When a transformer's cover is lifted, core and coils hang from it on steel posts. We need the member under the cover that takes this weight from two posts to two lifting lugs. There is one at each end of the cover: 1000 a year.

Measure along it from its middle, and down from the cover's underside (6 mm S235). The lugs stand on the cover at ±142. The posts, 36 across, stand against one side at -221 and 165. Two ribs, 40 deep, butt against the same side at -100 and 120. The cover goes down into a tank opening that ends at ±270; the core's frame starts 169 down.

Each post pulls down with 3.3 kN. A lug pulls up with at most 6.8 kN, the rest being the tank's weight, which arrives through the cover. Hot oil fills the tank to the cover, and no air may stay trapped beside this part.

The posts stand outside the lugs, so this part bends. The post at -221 is the worse one, 79 from its lug: 3.3 kN x 79 = 261 N·m. A plate on edge, 50 deep and 10 thick, has 4170 mm³, which gives 63 MPa before the cover helps. The tank's share comes on top, and S235 yields at 235.

S235 plate is laser-cut, since the outline is flat and the part is welded to cover, posts and ribs.

A half-round notch of radius 10 at the top lets air past at mid-length. Only 168 N·m is left there, so the remaining 40 of depth also sees 63 MPa.

The beam is 520 long, 10 short of the opening at each end. Over the last 50 its depth falls to 10, because the moment runs out at the posts. These slopes also lead the cover into the tank. Both ends are alike, so one shape serves either end of the cover.

The model, in OpenSCAD:

```openscad
// Cover beam. Under two lifting lugs and along two hanger bosses: it carries core and coils when they are lifted.

$fn = 96;

snipe = 10; // the depth left at the beam's ends
beam_h = 50; // depth under the cover
beam_t = 10;
beam_l = 520;
vent_r = 10;

// A plate on edge under the cover; air escapes through its notches as the tank is filled.
module stiffener(points, thickness, vent_pitch, vents) {
    rotate([90, 0, 0])
        linear_extrude(thickness, center = true)
            difference() {
                polygon(points);
                for (i = [0 : vents - 1])
                    translate([(i - (vents - 1) / 2) * vent_pitch, 0])
                        circle(vent_r);
            }
}

end = beam_l / 2;

stiffener([
    [-end, 0],
    [-end, -snipe],
    [beam_h - end, -beam_h],
    [end - beam_h, -beam_h],
    [end, -snipe],
    [end, 0]
], beam_t, 0, 1);
```
